- This member joins a long horizontal rail to a short upright post at the nose of a welded robot frame, so that the nose clears ramps.
- Measure x from the frame's middle and z from its underside.
- The rail's centre line runs at z = 8 and ends at x = 265.
- The post's centre line stands at x = 407 and starts at z = 71.2.
- Both neighbours are 16 mm square steel tube with a 1.5 mm wall. Their outer faces should run on without a step.
- A 16 mm cross tube is welded inboard at x = 407, z = 74.
- Both are vented, and this member may breathe through them.
- A 300 N shove on the nose is shared with a matching member at the post's other end, so 150 N acts across this one at the post.
- Eight are needed for the year's single frame, used indoors.

The two centre-line ends are 142 mm apart along the frame and 63.2 mm in height. That makes a straight member 155.4 mm long at 24°.

I saw it from the same 16 × 1.5 mm square tube as its neighbours, in S235, so the faces line up and walls of equal thickness are welded together. Held rigidly at the rail, it sees 150 × 155 = 23 N m, or 64 MPa, well below the 235 MPa yield.

Each joint is mitred at half its turn: 12° at the rail and 33° at the post. Both cuts shorten the same side, the one facing into the frame. A square cut would leave an open wedge to fill with weld.

The ends stay open, so gas passes into the rail and post, and this piece needs no holes. With both angles the same on every piece, all eight come off the saw with two settings.

The part in build123d (millimetres):

```python
"""Slope, lying along X about its own middle: the rail end at -X, the post end at +X, and +Y the side that faces into the frame."""

import math
from build123d import *

LENGTH = 830
FLAT = 533.4  # 21 in: the top and bottom rails, over their mitres
SLOPE_ANGLE = 24
TUBE = 16
WALL = 1.5
TUBE_CORNER = 2
VENT = 3  # bore of a vent hole; this piece has none
RAIL_MITRE = SLOPE_ANGLE / 2
POST_MITRE = (90 - SLOPE_ANGLE) / 2
POST_X = (LENGTH - TUBE) / 2
RAIL_LENGTH = FLAT - TUBE * math.tan(math.radians(RAIL_MITRE))
SLOPE_RUN = POST_X - RAIL_LENGTH / 2
SLOPE_LENGTH = SLOPE_RUN / math.cos(math.radians(SLOPE_ANGLE))
length = SLOPE_LENGTH
mitres = (RAIL_MITRE, POST_MITRE)
wall = WALL
side_vents = ()
top_vents = ()

with BuildPart() as tube:
    with BuildSketch(Plane.YZ):
        RectangleRounded(TUBE, TUBE, TUBE_CORNER)
        if wall < TUBE_CORNER:
            RectangleRounded(TUBE - 2 * wall, TUBE - 2 * wall, TUBE_CORNER - wall, mode=Mode.SUBTRACT)
        else:
            Rectangle(TUBE - 2 * wall, TUBE - 2 * wall, mode=Mode.SUBTRACT)
    extrude(amount=length / 2 + TUBE, both=True)
    for end, mitre in zip((-1, 1), map(math.radians, mitres)):
        cut = Plane((end * length / 2, 0, 0), z_dir=(end * math.cos(mitre), math.sin(mitre), 0))
        split(bisect_by=cut, keep=Keep.BOTTOM)
    for x in top_vents:
        with Locations(Plane((x, TUBE / 2, 0), z_dir=(0, 1, 0))):
            Hole(VENT / 2, depth=2 * wall)
    for x in side_vents:
        with Locations((x, 0, TUBE / 2)):
            Hole(VENT / 2, depth=2 * wall)

result = tube.part
```
